- Guides the left side of a drive tray in a server bay and takes up play. Datum: outer face of the tray's steel side is depth 0; x = 0 is the tray's front wall, rear is −x; heights are from the guide's centreline.
- Bay guide: 11.0 high; wall at depth 2.2 to 2.6. A key fills it from 2.2 above centre, x −110 to −99.
- Steel hooks, 2.7 wide, leave 1.15 under them and end at depth 1.75. Roots at x −102.5 (1.7 below centre), −54.8 and −11.4; tips 4.0 further forward. Openings 4.6 high in the steel reach 8.5 ahead of each root.
- A contact strip, 2.7 wide, lies beneath, x −79.8 to −20.2. Bows 8.6 long at x −72 and −28 reach the bay wall; the ends lift by 1.05. Its pad, x −58.8 to −44.1, is 5.2 wide with a bar at −53.3 to −51.8.
- A front key, 5.0 high, reaches back to x −2.2.
- Damp air; UL 94 V-0; 500,000 a year.

It must slide quietly and spring a little, so it is moulded in PA6 V0, 2 thick, with every window and ledge along the draw.

Lens-shaped slots leave bridges along both edges, 0.85 thick in the middle and bulged by 0.45. Over the bulges the rail is 11.1 high, so the 11.0 guide squeezes them lightly.

Ledges 1.05 thick, or 0.85 over the strip's pad, go under the hooks as the rail slides 2.6 rearward. A 0.4 barb then snaps into the front hook's opening. Damp polyamide grows by about 0.8%, or 0.7 between the end hooks, so the slots at the rear hooks are longer by that growth.

The rear 12.2 is cut down to 1.8 above centre to pass the bay's key, and a chamfer on the outer face finds the mouth. The step stands 1.2 ahead of the key, because damp growth over the 94.8 from the barb takes it 0.76 rearward; that leaves 0.4. A step only 0.6 ahead would clear the key while the rail is dry. When damp it would strike by about 0.06, even though the barb's play gives back 0.1, and could keep the tray from seating.

A channel under the rail holds the strip's pad down and leaves its ends free to move. A stud locates the pad's bar. The front end is forked, 5.4 wide, for the key.

The part in FreeCAD (millimetres):

```python
"""Left rail. It lies flat with its outer face up: z is the depth from the steel side, y the height from the guide's centreline."""

import FreeCAD as App
import Part
from FreeCAD import Vector
from math import cos, radians, sin

PLAY, SNUG, NEAR = 0.2, 0.1, 0.05  # a side: where pieces pass each other, where they fit, where they bear
SHEET = 0.6
TAB_W = 2.7
HOOK_XS, HOOK_DROP = (-102.5, -54.8, -11.4), 1.7  # roots; the left rear hook sits lower
HOOK_OUT = 1.75
HOOK_CUTOUT = 8.5
BOW_XS = (-72, -28)
RAIL_X, RAIL_H, RAIL_T, RAIL_EDGE = (-110, -0.1), 10.2, 2, 0.3
RAIL_LEAD, RAIL_CORNER = (1.6, 0.8), 1
STEP_X, STEP_Z = -97.8, 1.8  # on the left rail only; clears the bay's key even when the rail has swollen
FORK_L, FORK_H = 2.6, 5.4
WINDOW_H, HOOK_WINDOW, BOW_WINDOW = 3.5, (-4.4, 5.5), 13.4
LEDGE_X, RAIL_SLIDE = 1.5, 2.6  # from a hook's root; the way a rail slides to lock
LEDGE_H, LEDGE_LEAD = HOOK_OUT - SHEET - SNUG, 0.3
BARB_X, BARB_L, BARB_H = HOOK_XS[-1] + HOOK_CUTOUT - SNUG, 1.5, 0.4
SWELL = 0.008  # polyamide grows so much in damp air
LENS_XS, LENS_L, LENS_Z, LENS_H, LENS_END = (-87.5, -43.5), 12.4, 3.2, 1.5, 0.5
BULGE_L, BULGE_H = 15, 0.45
DIMPLE_X, DIMPLE_D, DIMPLE_DEPTH, PIP_D = -62.5, 2.8, 0.4, 1.3
FOIL, FOIL_R = 0.1, 0.6
BOW_STEEP, BOW_SLOPE, BOW_LEG, BOW_SIDE = 75, 28, 0.15, 3.4
BOW_HALF = (2 * FOIL_R + FOIL) * sin(radians(BOW_STEEP)) + BOW_LEG * cos(radians(BOW_STEEP)) + BOW_SIDE * cos(radians(BOW_SLOPE))
LEAF_L, LEAF_ANGLE, FOOT_L = 8.6, 7, 3.5  # each bow rides on a leaf, which gives before the bow itself bends
LEAF_RUN, LEAF_LIFT = LEAF_L * cos(radians(LEAF_ANGLE)), LEAF_L * sin(radians(LEAF_ANGLE))
FLAT_X = (BOW_XS[0] + BOW_HALF + LEAF_RUN, BOW_XS[1] - BOW_HALF - LEAF_RUN)
STRIP_X = (BOW_XS[0] - BOW_HALF - FOOT_L, BOW_XS[1] + BOW_HALF + FOOT_L)
EYE_X = (HOOK_XS[1] - RAIL_SLIDE - PLAY, HOOK_XS[1] + HOOK_CUTOUT + 1)
PAD_W = 5.2
PAD_X = (EYE_X[0] - 1.2, EYE_X[1] + 1.2)
BAR_X = (HOOK_XS[1] + LEDGE_X, HOOK_XS[1] + LEDGE_X + 1.5)  # across the eye, caught between the hook and a stud of the rail
CHANNEL_X = (STRIP_X[0] - 2, STRIP_X[1] + 2)  # the feet slide as the bows flatten
CHANNEL_H = (FOIL + SNUG, LEAF_LIFT + FOIL + SNUG)  # over the pad, over the feet


def hook_places(side):
    """Root and height, from the middle, of each hook on the left (-1) or right (1) arm."""
    return [(x, -HOOK_DROP if side < 0 and x == HOOK_XS[0] else 0) for x in HOOK_XS]


def prism(points, direction):
    """Closed polygon, extruded."""
    return Part.Face(Part.makePolygon(points + points[:1])).extrude(direction)


def across(profile, half, y=0):
    """Profile in x and z, extruded by half to each side of y."""
    return prism([Vector(u, y - half, w) for u, w in profile], Vector(0, 2 * half, 0))


def upright_edges(shape):
    """Edges that run through the rail's thickness."""
    return [e for e in shape.Edges if e.BoundBox.ZLength > RAIL_T / 2]


side = -1

top, rear = RAIL_H / 2, RAIL_X[0]

outline = []
last = Vector(rear, -top, 0)
for x in LENS_XS:
    a, b = Vector(x - BULGE_L / 2, -top, 0), Vector(x + BULGE_L / 2, -top, 0)
    outline += [Part.makeLine(last, a), Part.Arc(a, Vector(x, -top - BULGE_H, 0), b).toShape()]
    last = b
front = Vector(RAIL_X[1], -top, 0)
outline.append(Part.makeLine(last, front))
last = Vector(RAIL_X[1], top, 0)
outline.append(Part.makeLine(front, last))
for x in reversed(LENS_XS):
    a, b = Vector(x + BULGE_L / 2, top, 0), Vector(x - BULGE_L / 2, top, 0)
    outline += [Part.makeLine(last, a), Part.Arc(a, Vector(x, top + BULGE_H, 0), b).toShape()]
    last = b
outline += Part.makePolygon([
    last,
    Vector(STEP_X + RAIL_CORNER, top, 0),
    Vector(STEP_X, top - RAIL_CORNER, 0),
    Vector(STEP_X, STEP_Z, 0),
    Vector(rear, STEP_Z, 0),
    Vector(rear, -top, 0),
]).Edges

fork = Part.makeBox(2 * FORK_L, FORK_H, RAIL_T, Vector(-FORK_L, -FORK_H / 2, 0))
fork = fork.makeFillet(RAIL_CORNER, upright_edges(fork))

rail = Part.Face(Part.Wire(outline)).extrude(Vector(0, 0, RAIL_T))
rail = rail.makeFillet(RAIL_CORNER, [e for e in upright_edges(rail) if e.BoundBox.XMax < rear + 0.01])
rail = rail.cut(fork)
outer_face = max(rail.Faces, key=lambda f: f.CenterOfMass.z)
rail = rail.makeFillet(RAIL_EDGE, outer_face.Edges)

# Lead-in that finds the bay's mouth
rail = rail.cut(across(
    [(rear, RAIL_T - RAIL_LEAD[1]), (rear + RAIL_LEAD[0], RAIL_T), (rear, RAIL_T)],
    RAIL_H,
))

# Slots that leave springy bridges, and windows for bows and hooks
a, b = Vector(-LENS_L / 2, LENS_Z + LENS_END, 0), Vector(LENS_L / 2, LENS_Z + LENS_END, 0)
c, d = Vector(LENS_L / 2, LENS_Z, 0), Vector(-LENS_L / 2, LENS_Z, 0)
lens = Part.Face(Part.Wire([
    Part.Arc(a, Vector(0, LENS_Z + LENS_H, 0), b).toShape(),
    Part.makeLine(b, c),
    Part.makeLine(c, d),
    Part.makeLine(d, a),
])).extrude(Vector(0, 0, RAIL_T))
lens = lens.makeFillet(LENS_END / 2, upright_edges(lens))
lower_lens = lens.mirror(Vector(0, 0, 0), Vector(0, 1, 0))
for x in LENS_XS:
    rail = rail.cut(lens.translated(Vector(x, 0, 0))).cut(lower_lens.translated(Vector(x, 0, 0)))
for x in BOW_XS:
    rail = rail.cut(Part.makeBox(BOW_WINDOW, WINDOW_H, RAIL_T, Vector(x - BOW_WINDOW / 2, -WINDOW_H / 2, 0)))
funnel = [(HOOK_WINDOW[0], WINDOW_H / 2), (0, WINDOW_H / 2), (2 * LEDGE_LEAD, TAB_W / 2 + NEAR)]
for x, y in hook_places(side):
    rail = rail.cut(prism(
        [Vector(x + u, y + v, 0) for u, v in [(u, -v) for u, v in funnel] + funnel[::-1]],
        Vector(0, 0, RAIL_T),
    ))

# Ledges under the hooks
for x, y in hook_places(side):
    rail = rail.cut(Part.makeBox(
        HOOK_WINDOW[1] - HOOK_WINDOW[0], WINDOW_H, RAIL_T,
        Vector(x + HOOK_WINDOW[0], y - WINDOW_H / 2, LEDGE_H),
    ))

# Slots that set the rail's height on the hooks; each ends in a lead-in and leaves room to swell
for x, y in hook_places(side):
    end = x + LEDGE_X + SWELL * (HOOK_XS[-1] - x)
    rail = rail.cut(across(
        [(x, 0), (end, 0), (end, LEDGE_H - LEDGE_LEAD), (end + LEDGE_LEAD, LEDGE_H), (x, LEDGE_H)],
        TAB_W / 2 + NEAR,
        y,
    ))

# Channel for the ground strip: it holds the pad down and lets leaves and feet move
(start, end), (low, high), flat = CHANNEL_X, CHANNEL_H, FLAT_X
rail = rail.cut(across(
    [(start, 0), (end, 0), (end, high), (flat[1] + LEAF_RUN, high), (flat[1], low), (flat[0], low),
     (flat[0] - LEAF_RUN, high), (start, high)],
    TAB_W / 2 + PLAY,
))
rail = rail.cut(Part.makeBox(
    PAD_X[1] - PAD_X[0] + 2 * PLAY, PAD_W + 2 * PLAY, low,
    Vector(PAD_X[0] - PLAY, -PAD_W / 2 - PLAY, 0),
))

# Stud that locates the strip, and barb that snaps into the front hook's cut-out as the rail slides home
for x in (BAR_X[1] + SNUG, BARB_X - BARB_L):
    rail = rail.fuse(Part.makeBox(BARB_L, TAB_W, low + BARB_H, Vector(x, -TAB_W / 2, -BARB_H)))

# Dimple round the gate
base = Vector(DIMPLE_X, 0, RAIL_T - DIMPLE_DEPTH)
dimple = Part.makeCylinder(DIMPLE_D / 2, DIMPLE_DEPTH, base).cut(Part.makeCylinder(PIP_D / 2, DIMPLE_DEPTH, base))
rail = rail.cut(dimple)

result = rail.removeSplitter()
Part.show(result)
```
